This is the fixed body of a small outer-rotor drone motor; 20,000 are needed a year. Heights are from the mounting face.
- Frame: four M3 screws from below on a 16 mm circle, at 45° to the leads, entering at most 3 mm.
- Two 4 × 9 × 4 mm ball bearings, at 2.5 to 6.5 mm and 9.1 to 13.1 mm, coaxial. Below them a 5.7 mm screw head turns, down to 0.25 mm.
- Stator: bore 11 mm with a flat 5.25 mm from the axis, opposite the leads; underside at 5.6 mm, 7 mm tall, to be held firmly. Its wires fill the space above 3.5 mm, outside 6.1 mm radius.
- Three sleeved leads, 2.2 mm thick at 2.3 mm pitch, leave side by side at 2.4 mm height and need strain relief.
- A 28 mm bell spins from 5.1 mm upward.
- Loads: 14 N upward through the lower bearing, 0.18 N m, and in a crash 920 N sideways at the upper bearing, with 720 N the other way at the lower.
- Up to 100 °C, outdoors, light.

Coaxial seats settle the process: tube and both seats are turned from 7075 bar in one chucking. The shoulder between them has an 8 mm bore, so it stands only 0.5 mm proud and a boring tool can reach the lower seat through it. It also takes the thrust. Seats are 8.99 mm for a light press; aluminium outgrows the rings when hot, so compound must help.

The tube is 10.96 mm across, which leaves room for adhesive in the stator, and has a matching flat. The wall there is still 0.73 mm. In a crash, 920 N at 5.5 mm above the step bends the tube to about 70 MPa. A 12 mm step carries the stator and stays inside the wires.

Four 3 mm lugs hold the threads, with hollow arcs between them to save mass. A 6.5 mm wide tongue lies under the leads, its underside raised 0.5 mm so that heat-shrink can wrap it. The outline is milled, then the part is anodised with both bearing seats plugged: a film 0.01 mm thick would narrow them by about 0.01 mm and double the press.

CAD program (build123d, mm):

```python
"""Base."""

import math
from build123d import *

LEAD_IN = 0.3
EDGE = 0.2
BEARING_D = 9
BEARING_W = 4
LOWER_BEARING_Z, UPPER_BEARING_Z = 2.5, 9.1
BEARING_SEAT_D = BEARING_D - 0.01  # N7, a light press
STATOR_BORE = 11
STATOR_Z = 5.6
FLAT_X = 5.25  # the flat that clocks the stack on its tube
MOUNT_PCD, MOUNT_THREAD, LUGS, FIRST_LUG = 16, 3, 4, 45
LUG_R, LUG_H, WAIST_R = 3, 3, 7
STEP_D, SHOULDER_BORE, MOUTH_D = 12, 8, 9.2
TUBE_D, TUBE_FLAT_X = STATOR_BORE - 0.04, FLAT_X - 0.03  # room for the adhesive
TUBE_TOP = UPPER_BEARING_Z + BEARING_W
TUBE_NOSE = 0.4  # leads the stack onto the tube and its flat
TONGUE_W, TONGUE_FROM, TONGUE_TO, TONGUE_ROOT = 6.5, 11.1, 13.8, 1.6  # strain relief for the leads
TONGUE_UNDER, TONGUE_TOP = 0.5, 1.3
CHANNEL_W, CHANNEL_FROM = 6.8, 6.3


def polar(r, angle, z=0):
    return Vector(r * math.cos(math.radians(angle)), r * math.sin(math.radians(angle)), z)


def base_outline():
    """Four lugs joined by hollow arcs, and the tongue under the leads."""
    lug = polar(MOUNT_PCD / 2, FIRST_LUG)
    waist = Vector(lug.X + math.sqrt((WAIST_R + LUG_R) ** 2 - lug.Y**2), 0)
    root_y = TONGUE_W / 2 + TONGUE_ROOT
    root = Vector(lug.X + math.sqrt((TONGUE_ROOT + LUG_R) ** 2 - (lug.Y - root_y) ** 2), root_y)
    at_waist, at_root = (lug + (centre - lug).normalized() * LUG_R for centre in (waist, root))
    with BuildSketch() as outline:
        Circle(at_waist.length)
        with PolarLocations(waist.X, LUGS):
            Circle(WAIST_R, mode=Mode.SUBTRACT)
        with PolarLocations(MOUNT_PCD / 2, LUGS, FIRST_LUG):
            Circle(LUG_R)
        Rectangle(root.X, 2 * at_root.Y, align=(Align.MAX, Align.CENTER))
        Rectangle(TONGUE_TO + 1, TONGUE_W, align=(Align.MAX, Align.CENTER))
        with Locations((-root.X, root_y), (-root.X, -root_y)):
            Circle(TONGUE_ROOT, mode=Mode.SUBTRACT)
        Circle(TONGUE_TO, mode=Mode.INTERSECT)
    return outline.sketch


seat, tube, lower_top = BEARING_SEAT_D / 2, TUBE_D / 2, LOWER_BEARING_Z + BEARING_W
with BuildPart() as base:
    with BuildSketch(Plane.XZ):
        with BuildLine():
            Polyline(
                (MOUTH_D / 2 + EDGE, 0), (TONGUE_FROM, 0), (TONGUE_FROM + TONGUE_UNDER, TONGUE_UNDER), (TONGUE_TO + 1, TONGUE_UNDER),
                (TONGUE_TO + 1, LUG_H), (STEP_D / 2, LUG_H), (STEP_D / 2, STATOR_Z), (tube, STATOR_Z),
                (tube, TUBE_TOP - TUBE_NOSE), (tube - TUBE_NOSE, TUBE_TOP), (seat + EDGE, TUBE_TOP), (seat, TUBE_TOP - LEAD_IN),
                (seat, UPPER_BEARING_Z), (SHOULDER_BORE / 2, UPPER_BEARING_Z), (SHOULDER_BORE / 2, lower_top), (seat, lower_top),
                (seat, LOWER_BEARING_Z), (MOUTH_D / 2, LOWER_BEARING_Z - LEAD_IN), (MOUTH_D / 2, EDGE), close=True)
        make_face()
    revolve()
    extrude(base_outline(), TUBE_TOP, mode=Mode.INTERSECT)
    with BuildSketch(Plane.XY.offset(TONGUE_TOP)):
        with Locations((-CHANNEL_FROM, 0)):
            RectangleRounded(TONGUE_TO, CHANNEL_W, TONGUE_ROOT, align=(Align.MAX, Align.CENTER))
    extrude(amount=LUG_H, mode=Mode.SUBTRACT)
    with Locations((TUBE_FLAT_X, 0, STATOR_Z)):
        Box(1, TUBE_D, TUBE_TOP, align=(Align.MIN, Align.CENTER, Align.MIN), mode=Mode.SUBTRACT)
    with Locations(-Plane.XY), PolarLocations(MOUNT_PCD / 2, LUGS, FIRST_LUG):
        CounterSinkHole(MOUNT_THREAD / 2, MOUNT_THREAD / 2 + LEAD_IN, counter_sink_angle=90)

result = base.part
```
